Some kit builders want to set a link at almost any angle, or to screw a small wheel or plate to a servo. This horn serves them: attachment points every 45 degrees, all at one radius between 5 and 6 mm, for 0.9 mm wire.

Its seat is the servo's output spline, 4.8 mm over 20 serrations, 4.4 mm at their roots and 2.8 mm high, with a turret's flat top directly beneath. A tapping screw, 1.7 x 5 mm with a head 3.2 mm wide and 1.4 mm high, secures it on the axis. It should go on by hand, without play.

It turns at up to 600 degrees a second and may have to pass 150 N mm through one point. Stay within 8 mm of the axis. We pack 1,000,000 a year.

With points all round, a full disc is the plain answer: there are no arms to bend or to catch on wires. It is 14 mm across and 1.3 mm thick, with eight 1 mm holes at 5.3 mm radius. That leaves 1.2 mm of rim outside each hole and 1.45 mm to the hub.

The worst load is the whole torque on one link: 150 / 5.3 = 28 N. On 0.9 x 1.3 mm of hole wall this is 24 MPa, which PA6 bears. Disc, hub and serrations come from the mould together.

The 6.7 mm hub holds a socket 2.5 mm deep, 0.03 mm tight on the spline. As the spline is 2.8 mm high, the horn seats on its end and turns clear of the turret. A recess 4.3 mm wide and 0.7 deep takes the lower half of the screw's head on the outer face, and the 2 mm hole lets the thread pass freely. The other 0.7 mm of the head stands out, so a wheel or plate needs a 4 mm hole in its middle to lie flat on the disc.

The part in build123d (millimetres):

```python
"""Disc horn."""

import math
from build123d import *

SPLINE_D, SPLINE_ROOT, SPLINE_TEETH = 4.8, 4.4, 20  # 4.8 mm micro servo spline
HORN_H = 4.29
HORN_T = 1.3
HORN_HUB_D = 6.7
HORN_RECESS_D, HORN_RECESS_DEPTH, HORN_SCREW_HOLE = 4.3, 0.7, 2
HORN_SOCKET_DEPTH, HORN_GRIP = 2.5, 0.03  # a push fit on the spline
LINK_HOLE = 1
DISC_D, DISC_HOLES_R = 14, 5.3
UP = (Align.CENTER, Align.CENTER, Align.MIN)
DOWN = (Align.CENTER, Align.CENTER, Align.MAX)


def polar(radius, degrees):
    return radius * math.cos(math.radians(degrees)), radius * math.sin(math.radians(degrees))


def spline_outline(z, grip=0.0):
    """The output's serrations at height z; with grip, the socket of a horn."""
    step = 360 / SPLINE_TEETH
    tooth = [(SPLINE_ROOT, -0.5), (SPLINE_D, -0.14), (SPLINE_D, 0.14)]
    with BuildSketch(Plane.XY.offset(z)) as plan:
        Polygon([polar((d - grip) / 2, (k + share) * step) for k in range(SPLINE_TEETH) for d, share in tooth], align=None)
    return plan.sketch


def horn(plan):
    """A horn with the given plan: its outer face lies on z = 0, and its splined socket opens upward."""
    with BuildPart() as part:
        extrude(plan, amount=HORN_T)
        Cylinder(HORN_HUB_D / 2, HORN_H, align=UP)
        extrude(spline_outline(HORN_H, HORN_GRIP), amount=-HORN_SOCKET_DEPTH, mode=Mode.SUBTRACT)
        with Locations((0, 0, HORN_H)):
            Cone(SPLINE_ROOT / 2 - 0.05, SPLINE_D / 2 + 0.15, 0.4, align=DOWN, mode=Mode.SUBTRACT)
        Cylinder(HORN_RECESS_D / 2, HORN_RECESS_DEPTH, align=UP, mode=Mode.SUBTRACT)
        Hole(HORN_SCREW_HOLE / 2)
    return part.part


with BuildSketch() as plan:
    Circle(DISC_D / 2)
    with PolarLocations(DISC_HOLES_R, 8):
        Circle(LINK_HOLE / 2, mode=Mode.SUBTRACT)

result = horn(plan.sketch)
```
